This housing holds the two ball bearings of a hardness tester's hand-turned turret under a steel chassis.

Datum: the chassis' underside, on the turret's axis; z up.
- Chassis: 8 mm thick, hole 28 mm, three M3 threads on a 44 mm circle.
- Bearings 12 x 24 x 6 mm, at z -23 to -17 and -10 to -4. Their inner rings are clamped on the spindle, with a 15.5 mm spacer between them.
- A wave washer, 23.6 mm across and 1.5 high as fitted, lifts the upper outer ring with 70 N.
- The turret weighs 15 N, and its detent pushes it down with up to 21 N.
- Mirror holders turn with the turret. They reach up to z -11 and come within 17.8 mm of the axis. The turret's disc lies at z -26.5.
- Its stations for lenses and diamond, 33 mm from the axis, must return within 0.05 mm.
- Dry, indoors. 400 a year.

Any play in the bearings would show at the stations, so the housing has to let the wave washer take it up. A land 5.5 mm thick stands between the two seats. The washer pushes up from it, and through the spindle draws the lower bearing against its other side. Of the 70 N, 70 - 15 - 21 = 34 N remain on the lower bearing at worst, so it never comes loose.

The lower seat is 23.99 mm wide and grips its ring. The upper one is 24.01, because that ring must slide to pass the washer's force on.

The body is 34 mm across: a 5 mm wall round the bearings, and 0.8 mm to the passing mirror holders. Above them it widens to a 54 mm flange for the screws. A pilot of 27.97 mm enters the chassis by 3 mm and centres the turret.

Both seats and the pilot are turned in one chucking, so they share an axis. Aluminium is strong enough; it is anodised black, with both seats masked. The layer would narrow them by 0.01 to 0.02 mm, and the upper ring, with its 0.01 mm of play, would no longer slide.

The model, in build123d:

```python
"""Turret housing. Its land bears the lower outer ring and, above, the wave washer; z = 0 under the chassis"""

import math
from build123d import *

DOWN = (0, 0, -1)
UP = (0, 0, 1)
ORIGIN = (0, 0, 0)


def sin(degrees):
    return math.sin(math.radians(degrees))


def cos(degrees):
    return math.cos(math.radians(degrees))


def ring(radius, angles, z=0.0, x=0.0, y=0.0):
    """Points on a circle about the z axis, or about (x, y)."""
    return [(x + radius * cos(a), y + radius * sin(a), z) for a in angles]


FOCUS_Z = 371.5
PARFOCAL = 45
DISC_Z = FOCUS_Z + PARFOCAL
DISC_T = 8
DISC_HUB = 3.5
DISC_TOP = DISC_Z + DISC_T
TURRET_BEARING = (12, 24, 6)
TURRET_BEARINGS_Z = (DISC_TOP + DISC_HUB, 441)
SPACER_Z, WASHER_Z = (z + TURRET_BEARING[2] for z in TURRET_BEARINGS_Z)
HOUSING_D, HOUSING_FLANGE, HOUSING_FLANGE_T, HOUSING_PILOT, HOUSING_BORE = 34, 54, 6, 28, 21
HOUSING_SCREWS = ring(22, (30, 150, 270))
HOUSING_SEATS = (TURRET_BEARING[1] - 0.01, TURRET_BEARING[1] + 0.01)  # the lower outer ring is pressed in; the upper one slides
WAVE_H = 1.5
PAD_Z = 451
METRIC = {2: (0.4, 2.4, 3.8, 1.5), 2.5: (0.45, 2.9, 4.5, 2), 3: (0.5, 3.4, 5.5, 2.5), 4: (0.7, 4.5, 7, 3), 5: (0.8, 5.5, 8.5, 4), 6: (1, 6.6, 10, 5), 8: (1.25, 9, 13, 6), 10: (1.5, 11, 16, 8)}
LOW = (Align.CENTER, Align.CENTER, Align.MIN)


def at(point, way=UP, x=None):
    """The place at a point, with its z axis along way."""
    return Plane(point, x_dir=x, z_dir=way).location


def outline(points):
    """A sketch through corners (u, v), or (u, v, radius) where they are rounded."""
    with BuildSketch() as sketch:
        Polygon(*[p[:2] for p in points], align=None)
        for u, v, radius in (p for p in points if len(p) > 2 and p[2]):
            fillet(sketch.vertices().sort_by_distance((u, v, 0))[0], radius)
    return sketch.sketch


def turned(profile):
    """Adds a profile of (r, z) corners, revolved about z."""
    revolve(Plane.XZ * outline(profile), Axis.Z)


def boss(d, length, points=(ORIGIN,), way=UP, mode=Mode.ADD):
    with Locations(*[at(p, way) for p in points]):
        Cylinder(d / 2, length, align=LOW, mode=mode)


def drill(d, depth, points=(ORIGIN,), way=UP):
    boss(d, depth, points, way, Mode.SUBTRACT)


def clear(d, depth, points, way, sink=0.0):
    """Clearance holes for a screw, counterbored so deep for its cap head."""
    drill(METRIC[d][1], depth, points, way)
    if sink:
        drill(METRIC[d][2] + 0.5, sink, points, way)


low, floor, high, top = (z - PAD_Z for z in (TURRET_BEARINGS_Z[0], SPACER_Z, TURRET_BEARINGS_Z[1] - WAVE_H, WASHER_Z))
r, flange, pilot, bore, (tight, seat) = HOUSING_D / 2, HOUSING_FLANGE / 2, HOUSING_PILOT / 2 - 0.015, HOUSING_BORE / 2, (d / 2 for d in HOUSING_SEATS)
with BuildPart() as part:
    turned([(tight, low), (r - 0.5, low), (r, low + 0.5), (r, -HOUSING_FLANGE_T), (flange, -HOUSING_FLANGE_T), (flange, 0), (pilot, 0), (pilot, 2.5), (pilot - 0.5, 3),
            (seat + 0.2, 3), (seat + 0.2, top + 0.7), (seat, top), (seat, high), (bore, high), (bore, floor), (tight, floor)])
    clear(3, HOUSING_FLANGE_T, HOUSING_SCREWS, DOWN)

result = part.part
```
